Two equal gears in a row slow down the drive of a walking toy, so one design has to serve both places. That makes 400,000 a year.

- Each turns freely on a fixed steel shaft, 1.5 mm across, between two bosses 5.6 mm apart.
- All gears have module 0.5 and a 20 degree pressure angle.
- Place 1 is driven by an 8-tooth pinion at 11.5 mm centres, with teeth 0.68 mm past the pitch circle and 0.45 module of outward shift.
- Place 1 drives place 2 at 12 mm centres.
- Place 2 drives a 36-tooth gear, 2 mm wide, at 11.5 mm centres, whose teeth stand 0.4 mm past the pitch circle.
- Shafts and bosses nearby leave a clear radius of 10.3 mm.
- Speeds: about 800 and 210 rpm.
- Worst load: 3.8 N on the slow output teeth, at stall.
- The centre distances can open by about 0.2 mm through play, and the teeth must stay in mesh.
- No lubrication.

The centres settle the teeth. An 8-tooth pinion at 11.5 mm needs a 38-tooth wheel, and a 36-tooth gear at 11.5 mm needs a 10-tooth pinion. Together 38 and 10 also give the 12 mm between the two places, so one moulding fits both.

The wheel is 1.5 mm wide and 19.8 mm across its tips, inside the clear radius. The pinion is 3.8 mm long and fills the rest of the room between the bosses. Total length is 5.3 mm, which leaves 0.3 mm of float.

Play could pull short teeth apart. The pinion's teeth are shifted outward by 0.45 module and reach 0.68 mm past the pitch circle; the wheel is cut to suit and thinned by 0.1 mm for backlash.

At stall, 3.8 N on 2 mm of face is about 13 MPa, which acetal carries easily. It also runs dry on steel, so the 1.6 mm bore needs no bush. Injection moulding from a pin gate forms both gears and the bore in one shot.

The part in CadQuery (millimetres):

```python
"""Compound gear."""

import math
import cadquery as cq

SLIP = 0.1
LEAD_IN = 0.3
MODULE, PRESSURE_ANGLE, BACKLASH, ROOT_PLAY = 0.5, 20, 0.1, 0.1
LONG_FORM = (0.45, 0.68, 0.4)
WHEEL_TEETH = 38
STEP_TEETH = 10
GEAR_W = 1.5
STEP_W = 3.8
SHAFT_D = 1.5


def polar(radius, degrees):
    return (radius * math.cos(math.radians(degrees)), radius * math.sin(math.radians(degrees)))


def gear_teeth(count, form, pinion=False):
    """The outline of an involute spur gear with a tooth on its first axis. A pinion is shifted outward, and its wheel as far inward and thinned by the backlash."""
    pressure, pitch = math.radians(PRESSURE_ANGLE), MODULE * count / 2
    shift, tip, mate_tip = form if pinion else (-form[0], form[2], form[1])
    base, root = pitch * math.cos(pressure), pitch - mate_tip - ROOT_PLAY
    thickness = MODULE * (math.pi / 2 + 2 * shift * math.tan(pressure)) - (0 if pinion else BACKLASH)
    involute = lambda r: math.tan(angle := math.acos(min(base / r, 1))) - angle
    half = lambda r: math.degrees(thickness / (2 * pitch) + involute(pitch) - involute(r))
    flank = (root, base, base + 0.4 * (pitch + tip - base), pitch + tip)
    outline = cq.Workplane("XY")
    for k in range(count):
        rise, fall = ([polar(r, 360 * k / count + side * half(r)) for r in flank] for side in (-1, 1))
        outline = outline.lineTo(*rise[0]) if k else outline.moveTo(*rise[0])
        outline = outline.lineTo(*rise[1]).threePointArc(rise[2], rise[3])
        outline = outline.lineTo(*fall[3]).threePointArc(fall[2], fall[1]).lineTo(*fall[0])
    return outline.close()


wheel = gear_teeth(WHEEL_TEETH, LONG_FORM).extrude(GEAR_W)
step = gear_teeth(STEP_TEETH, LONG_FORM, pinion=True).extrude(-STEP_W)

bore_d = SHAFT_D + SLIP
result = (
    wheel.union(step)
    .faces("<Z")
    .workplane(origin=(0, 0, 0))
    .cskHole(bore_d, bore_d + 2 * LEAD_IN, 90)
)
```
